A track roller turns on a fixed axle, and I need the piece that holds the axle's inner end: 720 a year.

The axle is 19.92 mm in diameter. It passes through a 6 mm upright steel leg; your piece stands on that leg's outer face, which is the datum. The roller begins 47.5 mm out from it. At the lowest rollers a level steel flange lies 13 mm below the axle's centre line.

The floor pushes the axle up with 7.1 kN at worst. The axle must not turn. It has a flat on top, 8.5 mm above its centre line and 14 mm long, centred 24 mm from the datum. During assembly your piece must hold axle and roller alone, before the outer support is fitted. The place is wet and dirty.

With 720 a year, the blank should be one saw cut: 35 mm square S235 bar, 40 mm long, welded to the leg.

The 20 mm bore runs the full 35 mm depth, long enough to hold the axle and roller by themselves. The axle's flat takes 10.4 × 14 mm out of the loaded upper side, so the mean bearing pressure is 7,100 / (20 × 35 − 10.4 × 14) = 13 MPa, even if this block took the whole push. It is reamed after welding, since heat would spoil a finished bore, and a countersink to 22.5 mm guides the axle in.

The bore sits low in the block. Three millimetres remain below it, so the block just fits over the flange at the lowest roller. Above it are 12 mm, where the load presses and where an M8 thread, 24 mm from the leg, takes a set screw onto the axle's flat. The block ends 12.5 mm short of the roller.

The part in CadQuery (millimetres):

```python
"""Axle block. The roller's axle runs along z, outward from the leg's outer face at z = 0; y points up."""

import cadquery as cq

AXLE_LEAD_IN = 22.5
BLOCK_BAR, BLOCK_L, BLOCK_LOW = 35, 40, 13  # side of the square bar, sawn length, and reach below the axle's centre line
LOCK_AT = 24
B6204 = dict(bore=20, od=47, w=14, rim=28.6, groove=49.5, slot=1.85)

block = (
    cq.Workplane("XY")
    .center(0, BLOCK_BAR / 2 - BLOCK_LOW)
    .box(BLOCK_L, BLOCK_BAR, BLOCK_BAR, centered=(True, True, False))
    .faces(">Z")
    .workplane(origin=(0, 0, BLOCK_BAR))
    .cskHole(B6204["bore"], AXLE_LEAD_IN, 90)
    .copyWorkplane(cq.Workplane("ZX", origin=(0, BLOCK_BAR - BLOCK_LOW, LOCK_AT)))
    .circle(8 / 2)
    .cutBlind(-(BLOCK_BAR - BLOCK_LOW))  # M8
)

result = block
```
